Inside a pool robot, 80 litres of water a minute rise from a dirt tray through a fine mesh, and this part carries that mesh and is lifted out by hand for rinsing. Heights count from the tray's ledge, which runs from 161.4 mm radius out to a wall at 164.2 mm: stops in the lid come down to 8.3 mm above it, the tray's floor lies 46.2 mm below with a locating ring of 90.8 mm bore on it, and a round battery well, 81 mm across and tapering to 80 mm, hangs through the middle to 40.5 mm below. Wheel wells cut in from outside, two 71 mm wide up to 126.5 mm from the centre and two of 28 mm radius centred 139 mm out, with seats at ledge height that reach 2.4 mm beyond them, and across each wide one a wall of the tray, 67 mm wide and 160.4 mm from the centre, stands higher than the ledge; no grain of 0.2 mm may get past, and 30,000 are needed a year.

Dirty water must not slip past the battery well, so the frame has a closed cup round it instead of a hole with a seal. The cup's wall is 1.9 mm at foot and mouth. It is 43 mm in radius inside at the foot and 47 at the mouth, so the well has 3 mm or more around it and can tilt out.

The cup's foot also centres the frame: it has about 0.4 mm of play in the ring, against 0.9 mm at the rim. The rim, 163.3 mm in radius, lies 1.9 mm on the ledge and follows the wheel wells. It is 8.2 mm high, so under the stops it can lift only 0.1 mm, less than a grain. The tray's 67 mm walls keep it from turning: its wide cut-outs are 68 mm across, which leaves 0.5 mm a side. Cut-outs of 72 mm, which would follow the wells evenly, have 2.5 mm a side, while the rim lies only 1.9 mm on the round wells' seats, so a frame laid in askew leaves a slit of over 0.5 mm and lets grains past. At 68 mm, even turned as far as it goes and off centre by its 0.4 mm in the ring, the rim still lies over 0.8 mm on every seat, and over 0.4 mm where its rounded corners cover the seats' outer ends.

Polypropylene is light and stands chlorine. It is moulded over the mesh, which leaves no glued edge to leak. The rim holds the cloth's edge by 3.5 mm, so the mesh's designer is asked to make its two wide cut-outs 75 mm across instead of 79 mm. A hoop of 92 mm radius and the spokes are 3 mm wide and stand on the mesh's upper side, where the rising water presses the cloth against them.

CAD program (FreeCAD, mm):

```python
"""Filter frame. Its seat lies on z = 0; the cup hangs down round the battery well."""

import math

import FreeCAD as App
import Part
from FreeCAD import Vector

X, Y, Z = Vector(1, 0, 0), Vector(0, 1, 0), Vector(0, 0, 1)
FLOOR_Z = 10
FLOOR_T = 3.8
FILTER_Z = 60
FLOOR_TOP = FLOOR_Z + FLOOR_T
END_WELL_R, SIDE_WELL_X = 28, 126.5
END_WHEEL_Y = 139
FILTER_R = 163.3
SIDE_CUT_W = 68  # narrower than the side wells, so that the tray's 67 mm walls keep the frame from turning
FILTER_T = 3
FILTER_TOP = 68.2
HOOP_R = 92
RIB_T = 3
CUP_R, CUP_Z, CUP_T = (43, 47), FLOOR_TOP + 1, 1.9  # foot and mouth of the shut cup; the battery well can tilt out of it
MESH_T = 0.3
MESH_INSET = 3.5
MESH_HOLE_R = 52


def unit(v):
    return Vector(v).normalize()


def filter_outline(inset, z=0, corner_r=3):
    r = FILTER_R - inset
    # The four wheel wells in plan, open to the outside.
    end_r = END_WELL_R + 0.5 + inset
    side_x = SIDE_WELL_X - 0.5 - inset
    side_y = SIDE_CUT_W / 2 + inset
    well_r = 10.5 + inset
    well_x, well_y = side_x + well_r, side_y - well_r
    diagonal = well_r * math.sqrt(0.5)

    # centres of the rounded corners where the wells meet the rim
    a = Vector(math.sqrt((r - corner_r) ** 2 - (side_y + corner_r) ** 2), side_y + corner_r, 0)
    b = Vector(end_r + corner_r, math.sqrt((r - corner_r) ** 2 - (end_r + corner_r) ** 2), 0)
    to_a, to_b = unit(a), unit(b)

    # two points make a line, three an arc
    quarter = [
        (Vector(side_x, well_y, 0), Vector(well_x - diagonal, well_y + diagonal, 0), Vector(well_x, side_y, 0)),
        (Vector(well_x, side_y, 0), Vector(a.x, side_y, 0)),
        (Vector(a.x, side_y, 0), a + unit(to_a - Y) * corner_r, to_a * r),
        (to_a * r, unit(to_a + to_b) * r, to_b * r),
        (to_b * r, b + unit(to_b - X) * corner_r, Vector(end_r, b.y, 0)),
        (Vector(end_r, b.y, 0), Vector(end_r, END_WHEEL_Y, 0)),
    ]
    half = quarter + [(Vector(end_r, END_WHEEL_Y, 0), Vector(0, END_WHEEL_Y - end_r, 0), Vector(-end_r, END_WHEEL_Y, 0))]
    half += [tuple(Vector(-p.x, p.y, 0) for p in reversed(points)) for points in reversed(quarter)]
    half += [(Vector(-side_x, well_y, 0), Vector(-side_x, -well_y, 0))]
    outline = half + [tuple(Vector(-p.x, -p.y, 0) for p in points) for points in half]

    edges = [Part.Arc(*points).toShape() if len(points) == 3 else Part.LineSegment(*points).toShape() for points in outline]
    return Part.Wire(edges).translated(Vector(0, 0, z))


def tapered_filter(inset, z0, z1, taper=1):
    """The filter's outline drawn from z0 to z1, where it is smaller."""
    shrink = abs(z1 - z0) * math.tan(math.radians(taper))
    return Part.makeLoft([filter_outline(inset, z0), filter_outline(inset + shrink, z1, 3 - shrink)], True, True)


def make_filter_mesh():
    mesh = Part.Face(filter_outline(MESH_INSET)).extrude(Vector(0, 0, MESH_T))
    return mesh.cut(Part.makeCylinder(MESH_HOLE_R, 2, Vector(0, 0, -1)))


def make_spoke(start, end, angle, height, shrink):
    wires = []
    for z, s in ((0, 0), (height, shrink)):
        x0, x1, y = start + s, end - s, RIB_T / 2 - s
        wires.append(Part.makePolygon([Vector(x0, -y, z), Vector(x1, -y, z), Vector(x1, y, z), Vector(x0, y, z), Vector(x0, -y, z)]))
    return Part.makeLoft(wires, True, True).rotated(Vector(0, 0, 0), Z, angle)


high, drop, (foot, mouth_r) = FILTER_TOP - FILTER_Z, CUP_Z - FILTER_Z, CUP_R
waist = mouth_r + CUP_T + (foot - mouth_r) * high / (high - drop)

rim = tapered_filter(0, 0, high)
rim = rim.cut(tapered_filter(2.4, high + 1, FILTER_T))
rim = rim.cut(Part.Face(filter_outline(7, -1)).extrude(Vector(0, 0, high + 2)))

profile = [(mouth_r, high), (foot, drop + CUP_T), (0, drop + CUP_T), (0, drop), (foot + CUP_T - 0.8, drop), (foot + CUP_T, drop + 1), (waist + 0.8, 0), (MESH_HOLE_R + 4, 0),
           (MESH_HOLE_R + 4, FILTER_T), (mouth_r + CUP_T + 0.2, FILTER_T), (mouth_r + CUP_T, high)]
profile = [Vector(x, 0, z) for x, z in profile]
cup = Part.Face(Part.makePolygon(profile + profile[:1])).revolve(Vector(0, 0, 0), Z, 360)

# a hoop; spokes from the cup to the rim and the wells, and short ones between them
rib_h = high - 1.5
shrink = rib_h * math.tan(math.radians(1.5))
hoop = Part.makeCone(HOOP_R + RIB_T / 2, HOOP_R + RIB_T / 2 - shrink, rib_h)
hoop = hoop.cut(Part.makeCone(HOOP_R - RIB_T / 2, HOOP_R - RIB_T / 2 + shrink, rib_h))
spokes = []
for angle in range(0, 360, 45):
    reach = FILTER_R if angle % 90 else END_WHEEL_Y - END_WELL_R - 0.5 if angle % 180 else SIDE_WELL_X - 0.5
    spokes.append(make_spoke(mouth_r + 0.8, reach - 1, angle, rib_h, shrink))
    spokes.append(make_spoke(HOOP_R, FILTER_R - 1, angle + 22.5, rib_h, shrink))

frame = rim.multiFuse([cup, hoop] + spokes).removeSplitter()
frame = frame.cut(make_filter_mesh()).removeSplitter()

result = frame
Part.show(result)
```
